This frame holds the prefilter of a clean bench, which a user lifts out by hand every few weeks. The whole unit must stay under 50 N; pad and wire grid take about 28 N of that.

In mm, from the lower rail's shelf and the wall behind:
- The frame stands on the shelf, behind a lip 17 high whose inner face is 20.5 from the wall.
- Above, a rail's ceiling is at 482, and its front edge hangs down to 435, 23.4 from the wall. The frame's top stays behind that edge, and must rise 20 to free the foot.
- Legs at the sides are 1060 apart.
- The wall's air openings cover 996 x 402, centred 230 up.
- Grid: 4 mm wires in two crossing layers, the front ones upright and 450 long, the rear ones 1046 long.
- Felt pad: 1055.2 x 459.2 x 10, behind the grid, pressed to the wall by suction.

Room air, dust, wiping. We need 300 each year.

The pad has to be gripped at its edges and still touch the wall, so the frame is a shallow tray, 1056 x 460 mm, with its floor cut out to a rim. It is 1.21 mm DC01 steel, laser cut and bent, with welded corners and a powder coat. It weighs about 9 N, which brings the unit to 37 N.

The walls are 17 mm deep. Sheet and grid fill 9.2 mm of that, so the walls hold 7.8 mm of the pad, and the other 2.2 mm stands proud and seals against the wall. With walls of 20 mm, the steel would meet the wall first and air would pass round the felt. Inside, the tray is 1.6 mm smaller than the pad each way, so the pad wedges in without clips.

The rim is 18 mm wide. The upright wires lap it by 13 mm at each end for their welds, and the opening of 1020 x 424 mm still shades none of the air openings behind.

At 460 mm tall, the frame has 22 mm above it, enough for the 20 mm lift.

The part in CadQuery (millimetres):

```python
"""Grille frame.

The origin is the middle of the front face, 230 above the shelf and 19.2 from the wall;
y points up and z back to the wall.
"""

import cadquery as cq

T = 1.21
RELIEF = 3.2
SEAM = 0.2
GRILLE_W, GRILLE_H, GRILLE_D, GRILLE_RIM = 1056, 460, 17, 18


def folded(plane, w, h, length, t=T):
    """A strip folded at each corner into a channel open to +z."""
    return (
        cq.Workplane(plane)
        .moveTo(-w / 2, h)
        .vLineTo(2 * t)
        .tangentArcPoint((2 * t, -2 * t))
        .hLineTo(w / 2 - 2 * t)
        .tangentArcPoint((2 * t, 2 * t))
        .vLineTo(h)
        .hLineTo(w / 2 - t)
        .vLineTo(2 * t)
        .tangentArcPoint((-t, -t))
        .hLineTo(-w / 2 + 2 * t)
        .tangentArcPoint((-t, t))
        .vLineTo(h)
        .close()
        .extrude(length / 2, both=True)
    )


def tray(w, d, h):
    """A tray open to +z, with closed and relieved corners."""
    # drawn as folded; the corners are then welded shut and dressed
    pan = folded("XZ", w, h, d - 2 * RELIEF).union(folded("YZ", d, h, w - 2 * RELIEF))
    rim = cq.Workplane("XY", origin=(0, 0, RELIEF))
    ends = rim.rarray(w - T, 1, 2, 1).rect(T, d - 2 * (T + SEAM)).extrude(h - RELIEF)
    sides = rim.rarray(1, d - T, 1, 2).rect(w, T).extrude(h - RELIEF)
    return pan.union(ends).union(sides)


opening = (
    cq.Workplane("XY")
    .box(GRILLE_W - 2 * GRILLE_RIM, GRILLE_H - 2 * GRILLE_RIM, T, centered=(True, True, False))
    .edges("|Z")
    .fillet(2)
)

result = tray(GRILLE_W, GRILLE_H, GRILLE_D).cut(opening)
```
